In a snare drum's switch, a lever's roller lifts a slide that carries the tension knob. That slide is your part.

Datum: the roller's centre line for y (up is plus), the slide's underside for z, the channel's middle for x. The greased channel is 26.4 mm wide and 16.4 high, with 1.5° draft.

The roller is 8 mm across. It reaches down to z = 12.2, travels between x = -8 and +8.1, and moves the slide 11.3 mm along y, both ways. Below it hangs the 6.5 mm rim of its pin, down to z = 11.3.

The knob's 9 mm neck bears on the slide's upper end at y = 9. Its 5 mm bolt runs down along y at z = 6. On the bolt, a 7 mm collar begins 3.6 mm below the neck, and round it a 9.5 mm spring pushes up against the slide. A second slide comes up as far as y = -9.

The pull through the bolt reaches 210 N. We build 3,000 a year.

The roller moves sideways as it lifts, so the slide has a straight track across its roof. The track runs the full width, and the roller needs 12.1 mm each side of the middle. It is 8.1 mm wide at the bottom and opens slightly upward, as the die needs, which gives the roller little play.

The roof is 5 mm thick, and the roller reaches 3.8 mm into it. The rim of its pin reaches 4.7 mm, so the track goes right through. The lift goes from the strip above the track into the end wall, where the knob's neck bears.

That wall is 3 mm thick with a 5.3 mm hole, which leaves the bolt's collar 0.6 mm of end play. Behind it the body is hollow and open below, for collar and spring.

At 26 x 18 x 16 mm it fills the room between knob and second slide. It is die-cast in zinc with 1.5° of draft to match the channel, drilled, tumbled and nickel-plated.

CAD program (FreeCAD, mm):

```python
"""Yoke."""

import math

import FreeCAD as App
import Part
from FreeCAD import Vector

DRAFT, ROOT = 1.5, 0.4  # of the casting: draft, and radius of the top's outer edges
PLAY = 0.2  # between castings that slide
SLIDE_W, SLIDE_H, SLIDE_WALL, BOLT_Z, BOLT_HOLE = 26, 16, 3, 6, 5.3
YOKE_L = 18
YOKE_ROOF = 5
ROLLER_D = 8


def rounded(width, length, radius, z=0):
    """A rectangle with round corners."""
    x, y = width / 2 - radius, length / 2 - radius
    corners = [(x, -y, 270), (x, y, 0), (-x, y, 90), (-x, -y, 180)]
    arcs = [
        Part.makeCircle(radius, Vector(cx, cy, z), Vector(0, 0, 1), start, start + 90)
        for cx, cy, start in corners
    ]
    edges = []
    for i, arc in enumerate(arcs):
        following = arcs[(i + 1) % 4]
        edges.append(arc)
        edges.append(
            Part.makeLine(
                arc.valueAt(arc.LastParameter),
                following.valueAt(following.FirstParameter),
            )
        )
    return Part.Wire(edges)


def drafted(width, length, radius, height):
    """A block with round corners that narrows upwards by the draft."""
    inset = height * math.tan(math.radians(DRAFT))
    bottom = rounded(width, length, radius)
    top = rounded(width - 2 * inset, length - 2 * inset, radius - inset, height)
    return Part.makeLoft([bottom, top], True, True)


machined = True

yoke = drafted(SLIDE_W, YOKE_L, 2, SLIDE_H)
top_edges = [e for e in yoke.Edges if e.BoundBox.ZMin > SLIDE_H - 0.01]
yoke = yoke.makeFillet(ROOT, top_edges)

# open below, for the spring
pocket = drafted(SLIDE_W - 2 * SLIDE_WALL + 1, YOKE_L, 1, SLIDE_H - YOKE_ROOF)
pocket.translate(Vector(0, -SLIDE_WALL, 0))
yoke = yoke.cut(pocket)

# the roller's track
low = (ROLLER_D + PLAY / 2) / 2
high = low + YOKE_ROOF * math.tan(math.radians(1))
track = Part.Face(
    Part.makePolygon(
        [
            Vector(-SLIDE_W / 2, -low, SLIDE_H - YOKE_ROOF),
            Vector(-SLIDE_W / 2, low, SLIDE_H - YOKE_ROOF),
            Vector(-SLIDE_W / 2, high, SLIDE_H),
            Vector(-SLIDE_W / 2, -high, SLIDE_H),
            Vector(-SLIDE_W / 2, -low, SLIDE_H - YOKE_ROOF),
        ]
    )
).extrude(Vector(SLIDE_W, 0, 0))
yoke = yoke.cut(track)

if machined:
    bolt_hole = Part.makeCylinder(
        BOLT_HOLE / 2, 2 * SLIDE_WALL, Vector(0, YOKE_L / 2, BOLT_Z), Vector(0, -1, 0)
    )
    yoke = yoke.cut(bolt_hole)

result = yoke.removeSplitter()
Part.show(result)
```
